Fifty-nine of these plates and one end plate make the 30 mm stator stack of a 200-step motor, so 5.9 million are needed a year. About the motor's axis, the stack surrounds a 24.86 mm rotor of 50 teeth with an air gap of 0.07 mm, and carries eight coils, each 6.2 mm wide inside and 11 mm outside, lying between 15.4 and 17.7 mm from the axis on 0.8 mm liners; a needle winds them from the bore. Four M3 screws pass through on a 31 mm square, the body is 42 mm square, and the pile must hold together before it is clamped and stay square even if the strip is thicker along one edge.

At millions a year the plate is struck in a progressive die, from 0.5 mm insulated electrical steel M400-50A, which keeps eddy losses low. The model shows the bore at its finished 25 mm. Pegs alone don't line up sixty plates closely enough for a 0.07 mm air gap, so the die must strike the bore at 24.9 mm, and the pressed stack is honed to 25.

Eight poles stand 45 degrees apart, each with six teeth at the rotor's 7.2 degree pitch. The gaps between teeth are 0.95 mm wide, which leaves teeth of about 0.6 mm, wider than the sheet is thick. The 4 mm necks leave room for liner and coil. A neck's flux splits two ways, so the yoke needs 2 mm and has 2.2 except at the notch. Slot mouths of 1.4 mm let the needle through.

The plates are turned a quarter turn from one to the next, so a wedge in the strip evens out. Screw holes and pegs therefore repeat every 90 degrees, and one 0.8 mm edge notch shows the turning.

Eight half-sheared pegs, 0.25 mm high, press into the next plate's pits with 0.02 mm of interference. They sit near the corners, where the yoke is widest.

The model, in FreeCAD:

```python
"""Stator plate."""

import math

import FreeCAD as App
import Part
from FreeCAD import Vector

SIDE = 42
HOLE_PITCH = 31
SHEET = 0.5
STACK_D, STACK_R = 50, 2  # circle that rounds the corners, and its blends
MARK_X, MARK_D = 3, 0.8  # one notch a plate shows how the plates are turned
BORE_D, SHOE_D, YOKE = 25, 29, 18.8  # the yoke is measured from the axis to its inner flats
POLES, POLE_TEETH, NECK_W, MOUTH_W, MOUTH_L, SLOT_R = 8, 6, 4, 1.4, 5, 0.3
GAP_W, GAP_DEPTH = 0.95, 0.7  # between two teeth
TIE_HOLE_D = 3.4
LOCK_D, LOCK_H, LOCK_TIGHT, LOCK_AT = 1.5, 0.25, 0.02, (11.3, 18.6)  # half-sheared interlocks
TEETH = 50
TOOTH_ANGLE = 360 / TEETH
POLE_ANGLE = 360 / POLES
TIES = [(x * HOLE_PITCH / 2, y * HOLE_PITCH / 2) for x in (-1, 1) for y in (-1, 1)]
LOCKS = [(x * a, y * b) for a, b in (LOCK_AT, LOCK_AT[::-1]) for x in (-1, 1) for y in (-1, 1)]


def upright_edges(shape):
    return [e for e in shape.Edges if e.BoundBox.ZLength > SHEET / 2]


def at_poles(shape, start=0):
    return [
        shape.rotated(Vector(0, 0, 0), Vector(0, 0, 1), start + i * POLE_ANGLE)
        for i in range(POLES)
    ]


def cylinders(points, diameter, z=0):
    return [Part.makeCylinder(diameter / 2, SHEET, Vector(x, y, z)) for x, y in points]


def octagon(flats):
    radius = flats / math.cos(math.radians(POLE_ANGLE / 2))
    angles = [math.radians((i + 0.5) * POLE_ANGLE) for i in range(POLES)]
    return [Vector(radius * math.cos(a), radius * math.sin(a), 0) for a in angles]


def stator_outline():
    square = Part.makeBox(SIDE, SIDE, SHEET, Vector(-SIDE / 2, -SIDE / 2, 0))
    outline = square.common(Part.makeCylinder(STACK_D / 2, SHEET)).Solids[0]
    outline = outline.makeFillet(STACK_R, upright_edges(outline))
    return outline.cut(Part.makeCylinder(MARK_D / 2, SHEET, Vector(MARK_X, -SIDE / 2, 0)))


def winding_slots():
    """The eight rooms between yoke, necks and pole shoes."""
    shoes = Part.makeCylinder(SHOE_D / 2, SHEET)
    neck = Part.makeBox(SIDE / 2, NECK_W, SHEET, Vector(SIDE / 4, -NECK_W / 2, 0))
    corners = octagon(YOKE)
    yoke = Part.Face(Part.makePolygon(corners + corners[:1])).extrude(Vector(0, 0, SHEET))
    rooms = yoke.cut(shoes).cut(at_poles(neck)).Solids
    return [room.makeFillet(SLOT_R, upright_edges(room)) for room in rooms]


def slot_mouths():
    corner = Vector(SHOE_D / 2 - MOUTH_L / 2, -MOUTH_W / 2, 0)
    return at_poles(Part.makeBox(MOUTH_L, MOUTH_W, SHEET, corner), POLE_ANGLE / 2)


def tooth_gap():
    inner = BORE_D / 2 - GAP_DEPTH
    outer = BORE_D / 2 + GAP_DEPTH
    side = GAP_W / 2
    start = Vector(outer - side, -side, 0)
    end = Vector(outer - side, side, 0)
    sides = Part.makePolygon([end, Vector(inner, side, 0), Vector(inner, -side, 0), start])
    root = Part.Arc(start, Vector(outer, 0, 0), end).toShape()
    return Part.Face(Part.Wire(sides.Edges + [root])).extrude(Vector(0, 0, SHEET))


def stator_bore():
    cuts = slot_mouths()
    for gap in range(1, POLE_TEETH):
        cuts += at_poles(tooth_gap(), (gap - POLE_TEETH / 2) * TOOTH_ANGLE)
    return Part.makeCylinder(BORE_D / 2, SHEET).multiFuse(cuts)


def make_stator_end_plate():
    """The last plate of the stack: it has holes for the pegs of the one below."""
    return (
        stator_outline()
        .cut(winding_slots())
        .cut(stator_bore())
        .cut(cylinders(TIES, TIE_HOLE_D))
        .cut(cylinders(LOCKS, LOCK_D))
    )


end_plate = make_stator_end_plate()

pegs = cylinders(LOCKS, LOCK_D + LOCK_TIGHT, LOCK_H)

result = end_plate.multiFuse(pegs).removeSplitter()
Part.show(result)
```
